This part closes the head and thorax of a small toy ant from above and holds the legs, jaws and feelers in place. Measure x from the tail and z up from the seam.

The lower shell meets it at z = 0, from x = 41 to 78.4; the thorax is 10.4 mm wide there and the head 18.4. Behind x = 41 the lower shell goes on as a full round waist, 3.7 dia, and the back ends against its face. Pins rise from the lower shell: 1.6 dia to z = 4 at x = 51.5 and 67, and 1.2 dia to z = 2.2 at 74.2. A keel, 2.5 wide at x = 41 and 1.2 from 42.9 to 48.4, stands up to 3.4 high.

The leg spine lies on the seam, x = 43.1 to 53.4, 1.3 thick and up to 3.8 wide. Its round hips, 1.25 thick, pass (51.8, ±6.1), (44.9, ±4.4) and (42, ±3.1). The jaws' eye, 3.2 dia, ends at z = 0 round the last pin.

Feeler stems, 1.3 x 1.1 and 2.4 long under 1.8 x 1.6 collars, seat at (72.6, ±3.1, 3.7), turned 20° outward. A hot punch stakes them from inside the head, which leaves heads 2.2 dia and 0.6 high under the stems' 2.4 mm. No fastener may show. We need 200,000 a year.

One shell over head and thorax can clamp everything below it, so the back needs no screws. It is injection moulded in ABS with a 1.4 mm wall and parts on the seam.

Three bosses take the pins in blind sockets 0.2 mm larger, for cement. The first boss ends at z = 1.3 and bears on the leg spine; the last ends at z = 0 and bears on the jaws. The middle one stops 0.15 mm short, so it can't hold the shell off the other two. A slot 0.1 mm larger all round takes the keel, and its cement makes the joint carry bending.

Six arches let the hips out. They are 1.5 mm wide and flare to 1.8 at the seam, to find the legs as the shell comes down. The feeler holes are oblong, 1.4 x 1.2 mm, so the stems can't turn, and ribs tie their bosses to the front one. A step 0.25 mm high round the head's rim gives the seam an even shadow line.

The part in CadQuery (millimetres):

```python
"""Back."""

import math
import cadquery as cq

DRAFT, RIB_DRAFT = 1.0, 0.6
PLAY = 0.15  # on each side of a trapped piece; mouldings scatter by 0.1
GLUE_GAP = 0.2  # on the diameter of cemented seats
LEAD_IN, CORNER_R, ROOT_R = 0.3, 0.5, 0.35
WAIST_END = 41
KEEL_T, KEEL_FOOT, KEEL_END = 1.2, -1.2, 48.4
KEEL = [(WAIST_END, 1.25, 1.6), (41.3, 1.05, 1.55), (42.9, KEEL_T / 2, 2.2), (45.2, KEEL_T / 2, 3.4), (46.6, KEEL_T / 2, 3.4), (KEEL_END, KEEL_T / 2, 1.8)]
THORAX = [(WAIST_END, 2.1, 2.25), (43, 2.3, 3.3), (45.2, 3.0, 5.0), (47.5, 3.8, 6.1), (50, 4.6, 6.5), (52.5, 5.1, 6.2),
          (55, 5.2, 5.3), (57.3, 4.6, 4.3), (59.5, 3.5, 3.3), (61.7, 2.5, 2.6), (64, 2.2, 2.4)]
THORAX_ROOM = slice(2, 9)  # the rows that are hollow
GROOVES = [(48.0, 15, 0.2), (54.2, 10, 0.06)]  # x at the seam, slant, share of the arch left plain at each end
GROOVE_D, GROOVE_DEPTH = 0.8, 0.2
WALL = 1.4  # head and thorax
HEAD = [(62.1, 0), (62.0, 3.4), (62.4, 6.6), (64, 8.6), (66.5, 9.2), (69.5, 8.8), (72.5, 7.5), (75.4, 5.5), (77.6, 2.9), (78.4, 0)]
CROWN_X, CROWN_HEIGHT = 66.6, 6.8
EYE_AT, EYE_R, EYE_RISE = (67.9, 6.2), 2.8, 0.45
SNOUT_AT, SNOUT_R, SNOUT_RISE = (75.5, 0), 3.6, 0.25
NECK_BLEND_R = 0.7
SEAM_WIDTH, SEAM_DEPTH = 0.25, 0.3  # the shadow line round the head
SHELL_PIN_D = 1.6
SHELL_BOSS_D = 3.6
THORAX_PIN_X, HEAD_PIN_X = 51.5, 67.0
THORAX_SOCKET_TOP, HEAD_SOCKET_TOP, JAW_SOCKET_TOP = 4.8, 5.2, 3.5  # cored up to the wall against sink
SPINE_T = 1.3
HIP_Z = SPINE_T / 2
LEGS = {  # root and hip
    "front": [(49.5, 0.3), (51.8, 6.1)],
    "middle": [(46.3, 1.1), (44.9, 4.4)],
    "hind": [(43.8, 1.15), (42.0, 3.1)],
}
SPINE_FROM, SPINE_WIDTH, SPINE_EYE_D = 43.1, 3.1, 3.8  # a fork that straddles the keel, and an eye for the pin
HIP_NOTCH, HIP_MOUTH = 1.5, 1.8
FORK_ROOM_FROM, FORK_ROOM_WIDTH = 42.3, 2.8  # ends the wall between keel and hind hips on a land
JAW_PIN_X = 74.2
JAW_PIN_D = 1.2
JAW_BOSS_D = 3.2
FEELER_AT, FEELER_SEAT_Z, FEELER_SPREAD = (72.6, 3.1), 3.7, 20
STEM, STEM_L, STEM_PLAY, STEM_BOSS_D, STEM_WEB = (1.3, 1.1), 2.4, 0.05, 3.2, 1.4  # the stem is oblong, so that it can't turn
FEELER_COLLAR = (1.8, 1.6)
FEELER_CORNER_R = 0.25
FEELER_SEATS = [cq.Plane(origin=(FEELER_AT[0], side * FEELER_AT[1], FEELER_SEAT_Z),
                         xDir=(math.cos(math.radians(FEELER_SPREAD)), side * math.sin(math.radians(FEELER_SPREAD)), 0),
                         normal=(0, 0, 1)) for side in (1, -1)]


def ring(points):
    """A closed smooth wire through evenly weighted points."""
    return cq.Wire.assembleEdges([cq.Edge.makeSpline(points, periodic=True, parameters=list(range(len(points) + 1)))])


def inset(curve, by, count):
    """Points along a curve that runs clockwise in the XY plane, moved inward."""
    return [curve.positionAt(k / count) + curve.tangentAt(k / count).cross(cq.Vector(0, 0, 1)) * by for k in range(count + 1)]


def thorax(under=0.0):
    """The upper half of the thorax: a loft through ovals, cut at the seam."""
    turns = [k * math.pi / 8 for k in range(16)]
    sections = [ring([cq.Vector(x, (half - under) * math.sin(t), -(height - under) * math.cos(t)) for t in turns])
                for x, half, height in (THORAX[THORAX_ROOM] if under else THORAX)]
    above = cq.Workplane("XY").box(200, 200, 20, centered=(True, True, False))
    return cq.Workplane(obj=cq.Solid.makeLoft(sections)).intersect(above)


def head_points(under):
    """The head's outline on the seam, so far under its skin."""
    outline = [cq.Vector(x, y, 0) for x, y in HEAD] + [cq.Vector(x, -y, 0) for x, y in HEAD[-2:0:-1]]
    return inset(cq.Edge.makeSpline(outline, periodic=True), under, 36)[:-1]


def head(under=0.0):
    """The upper half of the head: its outline shrinks level by level to the crown."""
    points = head_points(under)
    pole, high = cq.Vector(CROWN_X, 0, 0), CROWN_HEIGHT - under
    levels = [ring([pole + (p - pole) * math.cos(t) + cq.Vector(0, 0, high * math.sin(t)) for p in points])
              for t in (math.radians(11 * k) for k in range(9))]
    return cq.Workplane(obj=cq.Solid.makeLoft(levels))


def forebody():
    """Thorax and head above the seam, blended at the neck."""
    neck = cq.selectors.BoxSelector((61, -3, SEAM_WIDTH), (63.3, 3, 3))
    return thorax().union(head()).edges(neck).fillet(NECK_BLEND_R)


def head_seam():
    """The step in the upper head's rim, which shows as a dark line; it stops at the neck."""
    outer, inner = (cq.Workplane(obj=cq.Solid.extrudeLinear(ring(head_points(under)), [], cq.Vector(0, 0, SEAM_WIDTH)))
                    for under in (-SEAM_DEPTH, SEAM_DEPTH))
    neck = cq.Workplane("XY", origin=(HEAD[0][0], HEAD[0][1], 0)).box(2 * WALL, 2 * HEAD[1][1], 4 * SEAM_WIDTH)
    return outer.cut(inner).cut(neck)


def swelling(x, y, radius, rise):
    """A ball sunk into the upper head, so that a low cap of it stands out."""
    skull = head()
    inside = cq.Edge.makeLine(cq.Vector(x, y, 1), cq.Vector(x, y, 2 * CROWN_HEIGHT)).intersect(skull.val())
    point = max((v.Center() for v in inside.Vertices()), key=lambda p: p.z)
    normal = skull.faces("not %PLANE").val().normalAt(point)
    return cq.Workplane(obj=cq.Solid.makeSphere(radius, point - normal * (radius - rise), normal, 40, 90, 360))


def groove(x, slant, plain):
    """The cutter of one cross groove of the thorax; it runs out toward the flanks."""
    origin = cq.Vector(x, 0, 0)
    normal = cq.Vector(math.cos(math.radians(slant)), 0, -math.sin(math.radians(slant)))
    section = cq.Face.makePlane(40, 40, origin, normal).intersect(thorax().val())
    course = cq.Wire.assembleEdges([max(section.Edges(), key=lambda e: e.Length())])
    ovals = []
    for k in range(13):
        u = plain + (1 - 2 * plain) * k / 12
        spot, way = course.positionAt(u), course.tangentAt(u)
        out = way.cross(normal)
        out = out * math.copysign(1, out.dot(spot - origin))
        point = spot + out * (GROOVE_D / 2 - GROOVE_DEPTH + 1.4 * GROOVE_DEPTH * abs(k / 6 - 1) ** 6)
        across = way.cross(normal).normalized()
        ovals.append(ring([point + across * (GROOVE_D / 2 * math.sin(j * math.pi / 4))
                           + across.cross(way) * (GROOVE_D / 2 * math.cos(j * math.pi / 4)) for j in range(8)]))
    return cq.Workplane(obj=cq.Solid.makeLoft(ovals))


def boss(x, y, d, z_end, z_root, within):
    """A drafted round boss from its free end into the shell's wall."""
    return cq.Workplane("XY", origin=(x, y, z_end)).circle(d / 2).extrude(z_root - z_end, taper=-DRAFT).intersect(within)


def socket(x, d, z0, z1):
    """The blind hole that takes a pin, with a countersunk mouth."""
    r = (d + GLUE_GAP) / 2
    return (
        cq.Workplane("XZ", origin=(x, 0, 0))
        .polyline([(0, z0), (r + LEAD_IN / 2, z0), (r, z0 + LEAD_IN), (r, z1 + LEAD_IN), (0, z1 + LEAD_IN)])
        .close()
        .revolve(360, (0, 0, 0), (0, 1, 0))
    )


def oblong(size, grow=0.0):
    """The section of an antenna's stem or collar."""
    return cq.Sketch().rect(size[0] + 2 * grow, size[1] + 2 * grow).vertices().fillet(FEELER_CORNER_R + grow)


def stem_web(seat, within):
    """The rib that ties an antenna's boss to that of the mandibles."""
    reach = cq.Vector(seat.origin.x - JAW_PIN_X, seat.origin.y, 0)
    middle = cq.Vector(JAW_PIN_X, 0, FEELER_SEAT_Z - STEM_L) + reach * 0.5
    return (
        cq.Workplane(cq.Plane(origin=middle, xDir=reach, normal=(0, 0, 1)))
        .rect(reach.Length, STEM_WEB)
        .extrude(CROWN_HEIGHT, taper=-RIB_DRAFT)
        .intersect(within)
    )


def arch(workplane, half, height, foot_half, foot):
    """A section with a round top, whose flanks spread toward its foot."""
    return (
        workplane.moveTo(-half, height - half)
        .lineTo(-foot_half, foot)
        .lineTo(foot_half, foot)
        .lineTo(half, height - half)
        .threePointArc((0, height), (-half, height - half))
        .close()
    )


def hip_notches():
    """The room of the legs' spine in the back, and the arches by which the legs leave it; their mouths flare, to find the hips."""
    high = SPINE_T + PLAY
    room = (
        cq.Workplane("XY", origin=((SPINE_FROM + THORAX_PIN_X) / 2, 0, 0))
        .rect(THORAX_PIN_X - SPINE_FROM + 2 * PLAY, SPINE_WIDTH + 2 * PLAY)
        .extrude(high)
        .edges("|Z")
        .fillet(CORNER_R)
    )
    room = room.union(cq.Workplane("XY", origin=(THORAX_PIN_X, 0, 0)).circle(SPINE_EYE_D / 2 + PLAY).extrude(high))
    room = room.union(
        cq.Workplane("XY", origin=(FORK_ROOM_FROM, 0, 0))
        .box(KEEL_END - FORK_ROOM_FROM, FORK_ROOM_WIDTH, high, centered=(False, True, False))
    )
    for leg in LEGS.values():
        for side in (1, -1):
            root, hip = (cq.Vector(x, side * y, 0) for x, y in leg)
            way = hip - root
            plane = cq.Plane(origin=root - way.normalized() * CORNER_R, xDir=cq.Vector(0, 0, 1).cross(way), normal=way)
            notch = arch(cq.Workplane(plane), HIP_NOTCH / 2, HIP_Z + HIP_NOTCH / 2, HIP_MOUTH / 2, 0)
            room = room.union(notch.extrude(way.Length + HIP_MOUTH))
    return room


def keel(grow=0.0):
    """It carries the waist's bending past the cross seam, and is cemented into the back by its crest and flanks."""
    sections = [arch(cq.Workplane("YZ", origin=(x, 0, 0)), half + grow, height + grow,
                     half + grow + (height - KEEL_FOOT) * math.tan(math.radians(RIB_DRAFT)), KEEL_FOOT).val()
                for x, half, height in KEEL]
    return cq.Workplane(obj=cq.Solid.makeLoft(sections, True))


def make_back():
    """The upper shell of thorax and head; it clamps the legs and the mandibles."""
    back = forebody().cut(head_seam())
    for side in (1, -1):
        back = back.union(swelling(EYE_AT[0], side * EYE_AT[1], EYE_R, EYE_RISE))
    back = back.union(swelling(*SNOUT_AT, SNOUT_R, SNOUT_RISE))
    for g in GROOVES:
        back = back.cut(groove(*g))
    back = back.cut(thorax(WALL)).cut(head(WALL))
    back = back.cut(hip_notches()).cut(keel(GLUE_GAP / 2))
    # Bosses for the belly's pins; the rear one bears on the legs' eye and the front one on that of the mandibles
    head_core = head(WALL / 2)
    back = (
        back.union(boss(THORAX_PIN_X, 0, SHELL_BOSS_D, SPINE_T, CROWN_HEIGHT, thorax(WALL / 2)))
        .union(boss(HEAD_PIN_X, 0, SHELL_BOSS_D, PLAY, CROWN_HEIGHT, head_core))
        .union(boss(JAW_PIN_X, 0, JAW_BOSS_D, 0, CROWN_HEIGHT, head_core))
    )
    back = back.faces("%CONE").edges("not (%LINE or %CIRCLE)").fillet(ROOT_R)
    # Seats of the antennae
    for seat in FEELER_SEATS:
        back = (
            back.union(boss(seat.origin.x, seat.origin.y, STEM_BOSS_D, FEELER_SEAT_Z - STEM_L, CROWN_HEIGHT, head_core))
            .union(stem_web(seat, head_core))
            .cut(cq.Workplane(seat).placeSketch(oblong(FEELER_COLLAR, 2 * STEM_PLAY)).extrude(STEM_L))
            .cut(cq.Workplane(seat).placeSketch(oblong(STEM, STEM_PLAY)).extrude(-STEM_L))
        )
    return (
        back.cut(socket(THORAX_PIN_X, SHELL_PIN_D, SPINE_T, THORAX_SOCKET_TOP))
        .cut(socket(HEAD_PIN_X, SHELL_PIN_D, PLAY, HEAD_SOCKET_TOP))
        .cut(socket(JAW_PIN_X, JAW_PIN_D, 0, JAW_SOCKET_TOP))
    )


result = make_back()
```
